Two of these rollers squeeze dough into sheets in a hand-cranked pasta machine. Lengths are from the middle of the frame, whose side plates stand at ±75 mm.

- Surface: 25 mm diameter. The two axes come as close as 25.35 mm, for a gap of 0.35 mm.
- Left end: meets a 25 mm collar at −72.5 mm, with a hexagon shank, 15 mm across flats, that reaches 8 mm inward.
- Right end: an equal shank enters from outside and reaches in to +62.5 mm.
- The shanks carry 3.6 N·m and must not work loose.
- A 9.9 mm axle passes right through one of the two rollers; both are to be the same part.
- The dough spreads 1,500 N along the roller, between bearings at −78 and +86 mm; its middle may bow 0.1 mm.
- A plastic scraper rubs on the surface. Food contact, brushed clean.
- Light to lift.
- 100,000 a year.

A hollow bar answers both the axle and the weight. I extrude it in aluminium 6063-T6 with a hexagon bore 14.6 mm across flats, which leaves 2.35 mm round the axle. The roller weighs about 121 g.

With 1,500 N spread over the 164 mm between the bearings and a second moment of 16,400 mm⁴, it bows about 0.08 mm, inside the 0.1 mm allowed.

Each end is broached to 14.96 mm across flats, for a 0.04 mm press on the shanks, and the hexagon carries the torque without keys. The seats are 8 and 12 mm deep. The small step at the bottom of each one stops the shank.

The body runs from −72.5 to +74.5 mm, 0.5 mm short of the right plate. The outside is turned true after sawing, since an extruded surface would not hold the gap, and is then anodised to resist the scraper.

The model, in OpenSCAD:

```openscad
// Sheeting roller. The steps at the bottom of its broached seats stop the shanks that are pressed in.

$fn = 96;

ROLLER_END = 74;
SHELL_END = 74.5;
COLLAR = 1.5;
SHANK_AF = 15;
SHANK_L = 8;
SHANK_PRESS = 0.04;
COLLAR_X = ROLLER_END - COLLAR;
SHEETING_D = 25;
HUB_END = SHELL_END - 12;
eps = 0.01;

module hexagon(across_flats, rotation = 30) {
    rotate(rotation)
        circle(r = across_flats / 2 / cos(30), $fn = 6);
}

ROLLER_BORE = SHANK_AF - 0.4;
ROLLER_SEATS = [
    [-COLLAR_X - eps, SHANK_L - COLLAR_X],
    [HUB_END, SHELL_END + eps]
];

module roller() {
    difference() {
        translate([0, 0, -COLLAR_X])
            cylinder(h = COLLAR_X + SHELL_END, d = SHEETING_D);

        translate([0, 0, -COLLAR_X - eps])
            linear_extrude(COLLAR_X + SHELL_END + 2 * eps)
                hexagon(ROLLER_BORE);

        for (seat = ROLLER_SEATS)
            translate([0, 0, seat[0]])
                linear_extrude(seat[1] - seat[0])
                    hexagon(SHANK_AF - SHANK_PRESS);
    }
}

roller();
```
